Design the housing of a small reversible gerotor pump that runs in oil at 1,350 rpm and up to 4 MPa. Its outer gear is 27.96 mm across and 7.985 mm wide, and turns about a centre 1 mm above the shaft's axis; the inner gear sits on a 7.95 mm shaft and is 18 mm across its lobes. A flat plate closes the gear side. It has two kidney ports, one on each side, 3 mm wide on a radius of 8.5 mm about a point 0.5 mm above the shaft's axis; their round ends are centred 42° and 146° from the top. Either may be the pressure side. Four M4 socket screws on a radius of 18.5 mm and two 3 mm dowels, 13 mm to each side and 13 mm below the axis, hold the housing to the plate. The other face locates in a motor shield's 20 mm bore, 3 mm deep, and lies flat on it. Volume: 4,000 a year.

Leakage past the gears' faces decides this part, so pocket depth and flatness come first. Continuous-cast iron is dense, wears well against hardened gears and grinds cleanly.

- **Pocket:** 28 mm across and 8 mm deep, 1 mm off centre. That leaves 0.04 mm of play on the ring's diameter and 0.015 mm of end play. It is bored in one set-up with the dowel holes, and the face is ground to its depth. The wall has a groove at the floor, 0.3 mm deep and 0.5 mm high. In a plain corner a boring tool leaves a radius of 0.2 mm or so, which lifts the square-edged ring by about 0.1 mm, and the gears jam under the plate. The cut that finishes the floor runs out into the groove, so that no step is left under the ring.
- **Floor:** shallow kidneys, 0.8 mm deep, mirror the plate's ports. Pressure then acts on both faces of the gears, and they float.
- **Shaft hole:** 8 mm, and it is the bearing. 4 MPa × 8 × 18 mm is about 580 N; over 8 × 10 mm that is 7.2 MPa. This is the mean: the gears' middle lies 4 mm beyond the hole, so the edge at the pocket bears more, and wears first.
- **Outside:** 48 mm, 16 mm long, with a 19.97 mm spigot for the shield.
- **Screw heads:** sunk 4.5 mm, so that the shield lies flat.

The thinnest wall is 1.25 mm, between the pocket and the upper screw's hole; the groove takes it down to 0.95 mm at the floor, and the pocket's chamfer to 0.85 mm at the mouth.

CAD program (CadQuery, mm):

```python
"""Pump body. Z runs along the shaft, from the face on the motor shield toward the gears; X points up."""

import math
import cadquery as cq

PUMP_D = 48
PUMP_L = 16
PUMP_SPIGOT = (20, 2)
PUMP_SCREW_R, PUMP_DOWEL_AT = 18.5, (13, -13)
THROW = 1
RING_D = 28
PUMP_W = 8
POCKET_LEAD = 0.4
POCKET_RELIEF = (0.3, 0.5)                      # groove in the wall at the floor: depth, height. It clears the ring's square edge
KIDNEY_R = 8.5
KIDNEY_W = 3
KIDNEY_ARC = (42, 146)
SHADOW_DEPTH = 0.8                              # like kidneys in the pocket's floor let the gears float
DRIVE_D = 8


def half_section(outside, inside):
    """Half of a round piece, for a revolve about Z: its outline and its bore as (diameter, z), both with z rising."""
    return cq.Workplane("XZ").polyline([(d / 2, z) for d, z in [*outside, *inside[::-1]]]).close()


POINT, LEAD_IN = math.tan(math.radians(20)), 0.3

PUMP_SCREWS = [(PUMP_SCREW_R, 0), (0, PUMP_SCREW_R), (-PUMP_SCREW_R, 0), (0, -PUMP_SCREW_R)]
PUMP_DOWELS = [(side * PUMP_DOWEL_AT[0], PUMP_DOWEL_AT[1]) for side in (1, -1)]

KIDNEYS = [(THROW / 2, KIDNEY_ARC[0]), (THROW / 2, -KIDNEY_ARC[1])]                      # centre's height, first angle


def kidney(x, start):
    """One port's shadow, sunk into the pocket's floor."""
    end = start + KIDNEY_ARC[1] - KIDNEY_ARC[0]
    middle = (start + end) / 2
    inner, outer = KIDNEY_R - KIDNEY_W / 2, KIDNEY_R + KIDNEY_W / 2

    def at(r, angle):
        return (x + r * math.cos(math.radians(angle)), r * math.sin(math.radians(angle)))

    return (
        cq.Workplane("XY", origin=(0, 0, PUMP_L - PUMP_W))
        .moveTo(*at(outer, start))
        .threePointArc(at(outer, middle), at(outer, end))
        .tangentArcPoint(at(inner, end), relative=False)
        .threePointArc(at(inner, middle), at(inner, start))
        .tangentArcPoint(at(outer, start), relative=False)
        .close()
        .extrude(-SHADOW_DEPTH)
    )


PUMP_OUTLINE = [(PUMP_SPIGOT[0] - 0.83, -PUMP_SPIGOT[1]), (PUMP_SPIGOT[0] - 0.03, 0.4 - PUMP_SPIGOT[1]), (PUMP_SPIGOT[0] - 0.03, 0),
                (PUMP_D - 0.8, 0), (PUMP_D, 0.4), (PUMP_D, PUMP_L - 0.4), (PUMP_D - 0.8, PUMP_L)]
PUMP_SHAFT_HOLE, PUMP_COUNTERBORE = DRIVE_D, 4.5                                         # the hole bears the rotor's side load

body = half_section(PUMP_OUTLINE, [(PUMP_SHAFT_HOLE, -PUMP_SPIGOT[1]), (PUMP_SHAFT_HOLE, PUMP_L)]).revolve(360, (0, 0, 0), (0, 1, 0))

# the ring's pocket lies off centre
pocket = cq.Workplane("XY", origin=(THROW, 0, PUMP_L)).circle(RING_D / 2).extrude(-PUMP_W)
body = body.cut(pocket)
body = body.faces(">Z").edges(cq.selectors.RadiusNthSelector(0)).chamfer(POCKET_LEAD)

# the floor runs out into the groove
groove = cq.Workplane("XY", origin=(THROW, 0, PUMP_L - PUMP_W)).circle(RING_D / 2 + POCKET_RELIEF[0]).extrude(POCKET_RELIEF[1])
body = body.cut(groove)

for x, start in KIDNEYS:
    body = body.cut(kidney(x, start))

# screws, their heads sunk into the face on the motor shield
body = (
    body.copyWorkplane(cq.Workplane("XY").workplane(invert=True))
    .pushPoints([(up, -y) for y, up in PUMP_SCREWS])
    .cboreHole(4.5, 8, PUMP_COUNTERBORE)
)

# dowels: drilled 2.8, reamed 3, with a lead-in
dowel = half_section(
    [(2.8, -8), (2.8, -7), (3, -7), (3, -LEAD_IN), (3 + 2 * LEAD_IN, 0)],
    [(0, -8 - POINT * 2.8 / 2), (0, 0)],
).revolve(360, (0, 0, 0), (0, 1, 0))
for y, up in PUMP_DOWELS:
    body = body.cut(dowel.translate((up, -y, PUMP_L)))

result = body
```
